This is the soft tread of a mecanum roller. Nine such rollers, 40° apart, make up the rim of a wheel that must roll as a smooth 60 mm circle. Each roller's middle is 24.25 mm from the axle, and its axis stands at 45° to it.

Measured from the roller's middle, the polypropylene core is a barrel 8.3 mm across, narrowing to 6.0 at 11.2 each way. Collars 4.4 across then run on to 12.6; they rub on the wheel's side faces, and the tread must not. The wheel leaves a clear radius of 6.45 in the middle and 5.05 at 12.8.

It has to grip hard indoor floors under 5.2 N across the roller and 3.8 N along it, and must not creep off its core. We use 720,000 a year.

The wheel's circle sets the outline. In the middle the radius is 30 − 24.25 = 5.75 mm. At 12.5 from the middle the roller's axis already lies 25.8 from the axle, and a radius of 4.3, met at a slant, brings the surface back to the circle: 25.8 + 0.97 x 4.3 = 30.0. An arc through those points keeps the wheel round to within 0.05 mm, also where one roller hands over to the next.

I mould TPE straight over the core, where it bonds. It is 1.6 mm thick along the barrel and closes over the barrel's ends down to the collars, so a push along the axis also meets a shoulder. At 25 mm long it stops 0.1 short of each collar's end and stays off the side faces. In the wheel 0.7 mm of air is left round its middle and 0.8 round its ends. Between them the wheel's room tapers straight while the tread bulges, so 6 mm from the middle the radii are 5.79 and 5.42, and only 0.37 is left. The tread still turns clear there, but it can't be made thicker by that 0.7.

The mould parts round the middle. A groove 0.3 wide and 0.1 deep there keeps slight flash below the tread. The end edges are rounded 0.5.

CAD program (build123d, mm):

```python
"""Roller skin."""

from functools import cache
from build123d import *

WHEEL_R = 30
ROLLER_CIRCLE = 24.25
ROLLER_L = 25
ROLLER_END_D = 8.6
ROLLER_SKIN = 1.6
ROLLER_COLLAR_D = 4.4
ROLLER_COLLAR_L = 1.3
ROLLER_SEAM = (0.3, 0.1)  # width and depth of the mould's seam


def turned(outline):
    """An outline of (radius, z) corners, revolved about z."""
    with BuildPart() as part:
        with BuildSketch(Plane.XZ):
            Polygon(*outline, align=None)
        revolve(axis=Axis.Z)
    return part.part


def roller_radius(s):
    """The roller's radius at s from its middle, which keeps the tread on the wheel's circle."""
    middle = WHEEL_R - ROLLER_CIRCLE
    return middle - (middle - ROLLER_END_D / 2) * (2 * s / ROLLER_L) ** 2


def barrel(inset, half_length):
    """The roller's outline, inset, as a solid of revolution."""
    end = roller_radius(half_length) - inset
    with BuildPart() as part:
        with BuildSketch(Plane.XZ):
            with BuildLine():
                ThreePointArc((end, -half_length), (roller_radius(0) - inset, 0), (end, half_length))
                Polyline((end, half_length), (0, half_length), (0, -half_length), (end, -half_length))
            make_face()
        revolve(axis=Axis.Z)
    return part.part


@cache
def roller_core_blank():
    with BuildPart() as part:
        add(barrel(ROLLER_SKIN, ROLLER_L / 2 - ROLLER_COLLAR_L))
        Cylinder(ROLLER_COLLAR_D / 2, ROLLER_L + 0.2)  # thrust collars stand proud of the skin
    return part.part


with BuildPart() as part:
    add(barrel(0, ROLLER_L / 2))
    fillet(part.edges().filter_by(GeomType.CIRCLE).filter_by(Plane.XY), 0.5)
    (wide, deep), crown = ROLLER_SEAM, roller_radius(0)
    add(turned([(crown - deep, 0), (crown + deep, -wide), (crown + deep, wide)]), mode=Mode.SUBTRACT)
    add(roller_core_blank(), mode=Mode.SUBTRACT)

result = part.part
```
